On a rotary table, an eccentric sleeve swings the worm in and out of mesh. This screw fixes the sleeve in its bore, by finger force and without tools.

- The body has an M8 thread that runs from its outer face into the sleeve's 35 mm bore. The sleeve is 34 mm across there, and its surface lies 11 mm below the face.
- Cutting forces try to turn the sleeve with up to an estimated 1.7 N m.
- The screw is turned by a hardened pin, 3 mm thick and 30 mm long, fixed across it. Fingers give about 0.8 N m.
- Below the pin, fingers need at least 10 mm above the body's face.
- The rim of the turning table passes 22 mm from the screw's axis.
- It is used several times a day, among coolant and chips.
- Make 1,500 a year.

Finger torque has to become enough pressure on the sleeve. On an M8 thread 0.8 N m gives about 0.8 / (0.2 × 0.008) = 500 N. The sleeve then rubs at the screw's tip and at the far side of its bore. With friction of 0.12 that holds 500 × 0.12 × (0.017 + 0.0175) = 2.1 N m, against 1.7 N m. The margin is small and still to be tested.

The screw is 19 mm long under its head: 11 mm to reach the sleeve and 8 mm to keep the head off the body. The pin sits 5 mm up the head, which leaves 11.5 mm below it for the fingers.

The head is 12 mm across and 10 mm high. Its cross hole is 2.98 mm, so the pin presses in, with 3.5 mm of steel above and below.

It is turned from free-cutting steel bar and blackened. The thread ends in a 6 mm relief under the head, and the tip has a 1 mm chamfer.

The part in OpenSCAD (millimetres):

```openscad
// Lock screw.

$fn = 96;

PITCH = 1.25;  // M8
SLIP = 0.02;
EDGE = 0.5;
LOCK_THREAD = 8;
LOCK_L = 19;
LOCK_HEAD_D = 12;
LOCK_HEAD_H = 10;
BAR_D = 3;

eps = 0.01;


// Half section of a screw: a threaded end under a shoulder at z = 0, with its relief, and a head above.
module screw_section(d, length, head_d, head_h) {
    relief_d = d - 1.6 * PITCH;
    relief_l = 2 * PITCH;
    lead = 0.8 * PITCH;

    polygon([
        [0, -length],
        [d / 2 - lead, -length],
        [d / 2, -length + lead],
        [d / 2, -relief_l],
        [relief_d / 2, -relief_l],
        [relief_d / 2, 0],
        [head_d / 2, 0],
        [head_d / 2, head_h - EDGE],
        [head_d / 2 - EDGE, head_h],
        [0, head_h]
    ]);
}


difference() {
    rotate_extrude()
        screw_section(LOCK_THREAD, LOCK_L, LOCK_HEAD_D, LOCK_HEAD_H);

    // Cross hole for the bar
    translate([0, 0, LOCK_HEAD_H / 2])
        rotate([90, 0, 0])
            cylinder(h = LOCK_HEAD_D + 2 * eps, d = BAR_D - SLIP, center = true);
}
```
